Plastic fittings on our quadcopter creep when a screw is tightened on them. Design a small piece that passes the clamp of an M3 screw straight to the laminate plate while still holding the fitting down.

It stands on the plate, over a 3.2 mm hole or a slot 3.2 x 4.7 mm. The fitting is 1 mm thick round the screw, with a 5.6 mm hole and above it a 7.4 mm recess. The screw's button head is 5.7 mm across. Take the clamp as 600 N.

At the motors an 8 mm screw passes this piece and 4 mm of plate, and must then enter a 3 mm threaded foot by at least 2 mm without coming through. Each craft has 22, which makes 2,200 a year.

The screw length fixes the height: 8 - 4 - 1.5 leaves 2.5 mm of thread in the motor's foot, midway between the limits. So the collar is 1.5 mm high.

The lower 1 mm is a 5.4 mm barrel that stands on the plate inside the fitting's hole. Above it a flange, 7 mm across and 0.5 mm thick, lies over the 1 mm of plastic and keeps it down, while the screw's head bears on metal. The bore is 3.2 mm.

Over a slot only about 9 mm² of the foot bears on the plate, so 600 N gives 67 MPa, about a quarter of what 6061-T6 aluminium yields at. I turn it from 7 mm bar in one piece and anodise it black. A 0.15 mm chamfer at the foot helps it into the hole.

CAD program (FreeCAD, mm):

```python
"""Screw collar. Stands on the plate, z = 0; its flange holds the print, and the screw's head bears on metal."""

import FreeCAD as App
import Part
from FreeCAD import Vector

M3_CLEAR = 3.2
COLLAR_D, COLLAR_FLANGE_D, COLLAR_FLANGE, COLLAR_LEAD = 5.4, 7, 0.5, 0.15  # a metal collar takes each screw's clamp past the print
HEAD_SEAT = 1  # print under a collar's flange
COLLAR_H = HEAD_SEAT + COLLAR_FLANGE

collar = Part.makeCylinder(COLLAR_D / 2, HEAD_SEAT)
lead = [e for e in collar.Edges if e.BoundBox.ZMax < HEAD_SEAT / 2]
collar = collar.makeChamfer(COLLAR_LEAD, lead)
flange = Part.makeCylinder(COLLAR_FLANGE_D / 2, COLLAR_FLANGE, Vector(0, 0, HEAD_SEAT))
collar = collar.fuse(flange).removeSplitter()
collar = collar.cut(Part.makeCylinder(M3_CLEAR / 2, COLLAR_H))

result = collar
Part.show(result)
```
